A powered shaft behind a patient's shoulder swings this link, which carries a sliding bar overhead. The datum is the shaft's axis where it crosses the link's centreline. There a stud, 18 mm in diameter and notched for a 16 mm round, is welded to the link's front.

At the top the link is welded under a square sleeve, 20 mm wide. The sleeve's underside lies 148.5 mm above the axis, and it runs from 3 to 73 mm ahead of the datum; its rear end must stay clear of weld for 10 mm. The lower end is open to view, and gets a push-in plug.

A blocked arm bends the link with 55 N m and twists it with 40. With the arm forward it is 31 N m of bending and 60 of twist, and the control keeps it within that. The finish must stand disinfectant. One per chair, 300 a year.

Bending and twist come from changing directions, so a round tube is right: S355, 16 mm outside to fit the stud's notch, with a 4 mm wall that keeps the stress under half the yield of 355 MPa. It has 377 mm³ against bending and 754 against twist. The first case gives 146 MPa and 53 MPa of shear, together about 170 MPa; the second about 160.

A straight tube would meet only the rear few millimetres of the sleeve. This one rises straight, then bends forward by 38 degrees on a 50 mm radius. Its end is milled flat at 148.5 mm, where its centre lies 28.5 mm forward. The slanted cut makes an oval 20 mm long, a longer seam than a square cut would, and starts 15 mm from the sleeve's rear end.

Below the axis the tube runs on for 14 mm, which leaves 5 mm beside the stud for its weld.

The model, in FreeCAD:

```python
"""Link tube. The origin lies on the shaft's axis, 18 mm ahead of the brief's datum; y points forward and z up the link."""

import math
import FreeCAD as App
import Part
from FreeCAD import Vector


def tan(degrees):
    return math.tan(math.radians(degrees))


ARM_TUBE_D = 16
LINK_Y, LINK_TAIL, LINK_KNEE, LINK_BEND, LINK_R = -18, -14, 112, 38, 50
LINK_WALL = 4  # a blocked arm gives about 170 MPa in all at the link's root
BAR_UP = 158.5
SLEEVE_W = 20
LINK_TOP = BAR_UP - SLEEVE_W / 2
LINK_PATH = [
    Vector(0, LINK_Y, LINK_TAIL),
    Vector(0, LINK_Y, LINK_KNEE),
    Vector(0, LINK_Y + (LINK_TOP + 7 - LINK_KNEE) * tan(LINK_BEND), LINK_TOP + 7),
]


def bent(points, radius, d, wall=0):
    """Rod or tube along a line with one rounded corner."""
    start, knee, end = points
    back = (start - knee).normalize()
    ahead = (end - knee).normalize()
    inward = (back + ahead).normalize()
    half = back.getAngle(ahead) / 2
    trim = radius / math.tan(half)
    arc_start = knee + back * trim
    arc_mid = knee + inward * (radius / math.sin(half) - radius)
    arc_end = knee + ahead * trim
    path = Part.Wire([
        Part.LineSegment(start, arc_start).toShape(),
        Part.Arc(arc_start, arc_mid, arc_end).toShape(),
        Part.LineSegment(arc_end, end).toShape(),
    ])

    def rod(r):
        profile = Part.Wire([Part.Circle(start, knee - start, r).toShape()])
        return path.makePipeShell([profile], True, False)

    tube = rod(d / 2)
    if wall:
        tube = tube.cut(rod(d / 2 - wall))
    return tube


tube = bent(LINK_PATH, LINK_R, ARM_TUBE_D, LINK_WALL)
above = Part.makeBox(100, 100, 50, Vector(-50, -50, LINK_TOP))

result = tube.cut(above)
Part.show(result)
```
